The upper run of a rubber track spans 900 mm between its wheels, and something must keep it from sagging onto the steel track frame. The frame's flat top, 5 mm thick, lies 52 mm below the track's inner face, which runs over it in both directions at up to 1.4 m/s; along the track's middle are holes 26 mm wide and 46 mm long at 72 mm pitch, between two rows of guide horns that leave 26 mm free. Midway between the wheels, the frame's top has two 6.6 mm holes under the track's middle line, 90 mm apart along it, with M6 weld nuts beneath. The span of track weighs about 7 kg, mud, grit and water get in, and 120 supports are needed a year.

A roller would need bearings and seals in the mud to carry only 70 N. A sliding block does it with no moving part. Acetal slides on wet rubber and steel without grease and doesn't rust; the block is milled from plate.

It is 20 mm wide, which leaves 3 mm to the horns on each side, and 51 mm high, 1 mm short of the tight track. To sag no more than that, the span would need a pull of 70 x 900 / (8 x 1) = 7,900 N, over twice the drive's peak of 3.5 kN. So the track nearly always rubs on the block, though lightly when it is tight.

The flat top is 150 mm long. That covers two pitches of 72 mm, so there are always bars between the track's holes to rest on. Both ends slope down by 14 mm over 25 mm, because the track runs both ways and a square end would catch it.

Two M6 screws sit deep in 13 mm counterbores. About 25 mm of plastic can wear away before the track meets a screw head. But the block must be changed before 14 mm are gone: by then the slopes have worn away, and the ends stand square to the track. The 8 mm holes take steel sleeves, so the clamping force doesn't creep away in the plastic.

The part in build123d (millimetres):

```python
"""Track slide. x runs along the track, y up from the frame's top and z across; the origin is the middle of the foot."""

from build123d import *

SIDES = (1, -1)  # the two ways along the track
HIGH = (Align.CENTER, Align.CENTER, Align.MAX)
CUT = Mode.SUBTRACT
SLIDE, SLIDE_SCREW, LIMITER = (200, 51, 20), 45, (8, 18, 6.5)


def at(x=0, y=0, z=0, axis=(0, 0, 1), toward=None):
    """A place whose z points along axis, and whose x points toward."""
    return Location(Plane((x, y, z), toward or ((0, 1, 0) if axis[0] else (1, 0, 0)), axis))


def along_y(x, y, z, way=-1):
    return at(x, y, z, (0, way, 0), (-way, 0, 0))


def holes(plane, places, d, depth, sink=0):
    """Holes from the plane down into the piece; sink is the diameter of a 90 degree countersink."""
    with Locations(*[plane.location * Pos(*p) for p in places]):
        Cylinder(d / 2, depth, align=HIGH, mode=CUT)
        if sink:
            Cone(d / 2, sink / 2, (sink - d) / 2, align=HIGH, mode=CUT)


length, high, t = SLIDE
with BuildPart() as slide:
    with BuildSketch():
        Polygon((-length / 2, 0), (length / 2, 0), (length / 2, high - 14), (length / 2 - 25, high), (25 - length / 2, high), (-length / 2, high - 14), align=None)
    extrude(amount=t / 2, both=True)
    top, places = Plane(along_y(0, high, 0, 1)), [(s * SLIDE_SCREW, 0) for s in SIDES]
    holes(top, places, LIMITER[0], high)
    holes(top, places, 13, high - LIMITER[1])

result = slide.part
```
